Two of these hold a plug-in motor starter in its cabinet bay; at 3,000 units a year that makes 6,000. Each sits on a shaft behind the unit's back plate. A screwdriver in front turns the shaft, and the finger swings up behind the turned-down edge of the shelf above.

Measure from the shaft's axis and the plate's rear face. A spacer, 18 mm across, fills the first 4 mm behind the plate. Behind it the shaft is an M6 thread with two flats, 5 mm apart, and an M6 flange nut, 14.2 mm across its flange, clamps the pawl. The shelf's edge ends at least 20 mm above the axis; reach 25 or more, but stay under the bay's ceiling at 37. The finger has to find its way behind that edge even if the unit isn't pushed fully home.

Turning takes 0.5 N m. Allow for a 100 N tug on the unit, half on each pawl. Indoor use.

This is a small flat lever with one formed end, needed by the thousand, so it is blanked and pierced in one die and then pressed to shape. The material is 2 mm DC01 steel, zinc plated.

The eye is 17 mm across and gives the nut's flange a full seat. Its hole copies the shaft, 6.1 mm round with flats 5.1 apart, so the flats carry the turning torque and the nut only clamps. The finger is 15.5 mm wide and reaches 27 mm from the axis.

Toward its end the finger becomes a shallow V. The middle stays 4 mm behind the plate, and the side edges lie 2.4 mm further back. Whichever way the pawl turns, the shelf's edge first meets a gap of 6.4 mm and is then drawn in along the flank. A flat finger would butt against an edge that stands 5 mm back.

With 50 N at 25 mm, bending is greatest at the rim of the nut's flange: 50 x 17.9 / 10.3 = 87 MPa, which this mild steel takes.

The part in build123d (millimetres):

```python
"""Latch pawl. The finger is pressed to a shallow V, whose flanks lead it in behind the cabinet's edge.

The origin is on the shaft's axis, in the face that lies on the spacer, 4 behind the plate's rear face.
Z points away from the plate, and the finger along -Y.
"""

from itertools import pairwise
from math import radians, tan
from build123d import *

SHEET = 2
PLAY = 0.2
PAWL_EYE_D, PAWL_W, PAWL_L, PAWL_RISE, PAWL_BLEND = 17, 15.5, 27, 2.4, (9, 14)
LATCH_THREAD = 6
LATCH_FLATS = 5


def mid(size, centre=0):
    """The span of that size about a centre."""
    return centre - size / 2, centre + size / 2


def rect(u, v, r=0):
    with BuildSketch() as sketch:
        with Locations((sum(u) / 2, sum(v) / 2)):
            Rectangle(u[1] - u[0], v[1] - v[0])
        if r:
            fillet(sketch.vertices(), r)
    return sketch.sketch


def outline(points, r=0):
    clockwise = sum((b[0] - a[0]) * (b[1] + a[1]) for a, b in pairwise([*points, points[0]])) > 0
    with BuildSketch() as sketch:
        Polygon(*(points[::-1] if clockwise else points), align=None)
        if r:
            fillet(sketch.vertices(), r)
    return sketch.sketch


def double_d(d, flats):
    with BuildSketch() as sketch:
        Circle(d / 2)
        Rectangle(flats, d, mode=Mode.INTERSECT)
    return sketch.sketch


def lay(solid, span, axis, mode):
    """Adds a feature that was grown from z = 0 to the piece in hand, from span[0] toward span[1] along the axis."""
    plane, sense = {"X": (Plane.YZ, 1), "Y": (Plane.XZ, -1), "Z": (Plane.XY, 1)}[axis]
    if (span[1] - span[0]) * sense < 0:
        solid = solid.mirror(Plane.XY)
    add(plane.offset(sense * span[0]).location * solid, mode=mode)


def pad(sketch, span, axis="Z", draft=0, mode=Mode.ADD):
    """Extrudes a sketch over a span; with draft it narrows from the span's start."""
    with BuildPart() as feature:
        extrude(sketch, abs(span[1] - span[0]), dir=(0, 0, 1))
    walls = feature.faces().filter_by(Plane.XY, reverse=True)
    lay(feature.solid().draft(walls, Plane.XY, draft) if draft else feature.part, span, axis, mode)


def cut(sketch, span, axis="Z", draft=0):
    pad(sketch, span, axis, draft, Mode.SUBTRACT)


def boss(points, d, span, axis="Z", draft=0, mode=Mode.ADD):
    length = abs(span[1] - span[0])
    with BuildPart() as feature:
        with Locations(*[(u, v, length / 2) for u, v in points]):
            if draft:
                Cone(d / 2, d / 2 - length * tan(radians(draft)), length)
            else:
                Cylinder(d / 2, length)
    lay(feature.part, span, axis, mode)


AXIS = [(0, 0)]


def pawl_blank(height):
    with BuildPart() as blank:
        boss(AXIS, PAWL_EYE_D, (0, height))
        pad(rect(mid(PAWL_W), (-PAWL_L, 0)), (0, height))
        fillet(blank.edges().filter_by(Axis.Z).group_by(Axis.Y)[0], 2)
        cut(double_d(LATCH_THREAD + PLAY / 2, LATCH_FLATS + PLAY / 2), (0, height))
    return blank.part


def pawl_form(half, reach, height):
    """A layer that is flat at the eye and blends into the finger's V."""
    rise = 2 * half * PAWL_RISE / PAWL_W
    with BuildPart() as form:
        for side in (1, -1):
            flat, bent = [outline([(0, 0), (side * half, z), (side * half, z + height), (0, height)]) for z in (0, rise)]
            loft([Plane.XZ.offset(along) * flank for along, flank in zip((-half, *PAWL_BLEND, reach), (flat, flat, bent, bent))], ruled=True)
    return form.part


with BuildPart() as pawl:
    add(pawl_form(PAWL_EYE_D, 2 * PAWL_L, SHEET))
    add(pawl_blank(2 * SHEET + PAWL_RISE), mode=Mode.INTERSECT)

result = pawl.part
```
